In a floor robot a tank of dirty water hangs in a shaft right behind the battery, and this part lines the shaft's lower 276 mm so that spills can't reach battery or wiring. From the robot's middle on the base plate's top, y rearward: the tank at this part's top, height 276, is 203 mm wide and reaches from y -10.5 to 131.5, narrowing downward by 0.6° a side, with its bottom at height 6. The parts around leave at most 212 mm of width and y -16 to 136, and at the top an air duct, 76 mm wide and in the middle behind the shaft, comes forward to y 135.5; their room narrows with the tank, down to 206.3 mm and y -12.2 to 133.2 in the base cover's opening at heights 52 to 55. An upper lining drops 4 mm into the top, 207 mm wide outside. A 32 mm suction pipe passes down at (-80, 110), where the tank's corner is cut away for it, and through a 39 mm hole in the 3 mm plate; a second hole, 14 mm, at (-70, 30) is free for draining. M4 threads wait at (0, 20) and (0, 110). 2,000 a year.

Only 4.5 mm lies between tank and surroundings at each side: 1 mm of play for the tank, a 2.5 mm wall and 1 mm outside, of which the base cover's opening, and the air duct behind the top, leave 0.5 mm. A folded sheet box would need sealed seams, so this is one deep ABS moulding with a 3 mm floor.

At 276 mm deep it must leave its core, so the walls draft 0.6°, the same as the tank, and the play stays even all the way down.

What spills should run under the robot and not over the plate. Both passages therefore have spouts that reach 8 mm below the floor, through the plate's holes: one close round the pipe, with a 32.4 mm bore, and an 8 mm drain. With the shaft full, that drain passes roughly 4 litres a minute.

Through the two 4.5 mm screw holes in the floor, standing water would seep past bare screws onto the plate, so an EPDM sealing washer, 9 mm across and 1.5 mm thick, goes under each head. An M4 button head takes 2.2 mm of the 3 mm under the tank, and the washer, squeezed to 1.2 mm, would need 0.4 mm more than is left. Each washer therefore lies in a recess, 10 mm across and 1.2 mm deep. That leaves 1.8 mm of floor below it and 0.8 mm between head and tank. The washers are soft, so the screws need a thread-locking patch.

At the top the wall steps back inside to 1.2 mm, and the upper lining stands in that rebate, so water runs from one into the other like roof tiles.

CAD program (OpenSCAD, mm):

```openscad
// Well. z counts from the ground; the base plate's top, from which the brief counts heights, is at 149.

$fn = 96;
eps = 0.01;

WALL = 3;
THIN_WALL = 2.5;
DRAFT = 1;  // degrees
DEEP_DRAFT = 0.6;
CLEAR_4 = 4.5;  // clearance hole
WAIST_Z = 425;
WELL_X = 105;
WELL_Y = [-14, 135];
WELL_R = 20;
CHASSIS_Z = 149;
SEALED = 1.2;  // a sealing washer of 1.5, squeezed
WELL_SCREWS = [[0, 20], [0, 110]];
PIPE_AT = [-80, 110];
PIPE_D = 32;
LINER_LAP = 4;
DRAIN = [-70, 30];  // what is spilt into the wells leaves under the robot
DRAIN_D = 8;

floor_z = CHASSIS_Z + WALL;

function lean(height, angle = DRAFT) = height * tan(angle);

// A round boss or hole that goes down from z, d across at its root.
module peg(at, z, d, length, draft = DRAFT) {
    translate([at[0], at[1], z - length])
        cylinder(h = length + eps, r1 = d / 2 - lean(length, draft), r2 = d / 2 + lean(eps, draft));
}

// The outside of the tank well, grown all round; it narrows downward.
module well_shape(z0, z1, grow) {
    r = WELL_R + grow;
    hull()
        for (x = [-WELL_X + WELL_R, WELL_X - WELL_R], y = [WELL_Y[0] + WELL_R, WELL_Y[1] - WELL_R])
            translate([x, y, z0])
                cylinder(
                    h = z1 - z0,
                    r1 = r - lean(WAIST_Z - z0, DEEP_DRAFT),
                    r2 = r - lean(WAIST_Z - z1, DEEP_DRAFT)
                );
}

difference() {
    union() {
        well_shape(CHASSIS_Z, WAIST_Z, 0);
        peg(PIPE_AT, CHASSIS_Z, PIPE_D + 6, 8);
        peg(DRAIN, CHASSIS_Z, DRAIN_D + 4, 8);
    }
    well_shape(floor_z, WAIST_Z + 1, -THIN_WALL);

    peg(PIPE_AT, floor_z, PIPE_D + 0.4, 14, DEEP_DRAFT);
    peg(PIPE_AT, floor_z, PIPE_D + 2.4, 1.2, 45);
    peg(DRAIN, floor_z, DRAIN_D, 14, DEEP_DRAFT);

    well_shape(WAIST_Z - LINER_LAP - 1, WAIST_Z + 1, 1.3 - THIN_WALL);  // rebate for the upper well

    for (p = WELL_SCREWS) {
        translate([p[0], p[1], CHASSIS_Z - eps])
            cylinder(h = WALL, d = CLEAR_4);
        peg(p, floor_z, 10, SEALED);  // recesses for sealing washers under the heads
    }
}
```
